Design the end piece that links a hydraulic rod to a robot's upper arm. The rod only pulls: 37 kN at most in normal work, 48 kN at a pressure peak.

Measure from the pin's centre. The pin is 40 mm across and runs in a bought bush, 44 outside and 50 long, which is pressed in. The arm holds the pin in a fork with a gap of 52 mm; behind the pin the gap is 75 mm deep. The rod is 35 mm across. Its shoulder sits 75 mm from the pin's centre, and from there an M24 x 2 thread reaches 34 mm towards the pin. The joint swivels with every stroke, in dust, without regular greasing. We need 500 a year.

Width comes first: 50 mm carries the bush over its full length and leaves 1 mm a side in the fork.

A flame-cut blank of S355 in that thickness already has the finished outline, a 78 mm round with a 46 mm neck, but for 3 mm of stock on the neck's end. Only the bush's bore, the thread and that end are machined. The rod's shoulder seats on the end, and a flame cut can be half a millimetre or more out of square over 50 mm, which would bend the rod at its thread with each stroke. So the end is faced to 75 mm from the pin's centre, in one clamping with the thread. A forging would save little at this number.

The weakest section is beside the bush: (78 - 44) x 50 = 1,700 mm². At 48 kN it sees 28 MPa, low enough for a load that repeats with each stroke. The neck, less its thread, has about 1,850 mm². Fillets of 12 join the two.

The thread is 38 deep, so the rod's shoulder seats before its end bottoms. The drill's point stops about 5 mm short of the bush's bore. The round, 39 in radius, swivels freely in the gap's 75.

CAD program (CadQuery, mm):

```python
"""Rod eye. x runs from the pin's axis towards the rod; z = 0 is one flat side, so the pin's centre is at z = 25."""

import math
import cadquery as cq

LEAD = 0.8
DRILL_POINT = 140
EYE_W = 50
BUSH_D = 44
ROD_THREAD = 34
ROD_EYE_D, ROD_EYE_NECK = 78, 75

thread_d, pitch = 24, 2
thread_depth = ROD_THREAD + 4

# Diameter and full depth of the drill that goes ahead of the tap
drill_d = round(thread_d - pitch + 0.01, 1)
drill_depth = thread_depth + 3 * pitch
point = drill_d / 2 / math.tan(math.radians(DRILL_POINT / 2))

neck = cq.Workplane("XY").box(ROD_EYE_NECK, 46, EYE_W, centered=(False, True, False))

piece = (
    cq.Workplane("XY")
    .circle(ROD_EYE_D / 2)
    .extrude(EYE_W)
    .union(neck)
    .edges("|Z and (not >X)")
    .fillet(12)
)

# bush seat, with a lead-in at the top
piece = (
    piece.faces(">Z")
    .workplane(origin=(0, 0, EYE_W))
    .cskHole(BUSH_D, BUSH_D + 2 * LEAD, 90)
)

# rod thread
rod_thread = (
    cq.Workplane("XY", origin=(0, 0, EYE_W / 2))
    .polyline([
        (ROD_EYE_NECK - drill_depth - point, 0),
        (ROD_EYE_NECK - drill_depth, drill_d / 2),
        (ROD_EYE_NECK - thread_depth, drill_d / 2),
        (ROD_EYE_NECK - thread_depth, thread_d / 2),
        (ROD_EYE_NECK + 1, thread_d / 2),
        (ROD_EYE_NECK + 1, 0),
    ])
    .close()
    .revolve(360, (0, 0, 0), (1, 0, 0))
)

result = piece.cut(rod_thread)
```
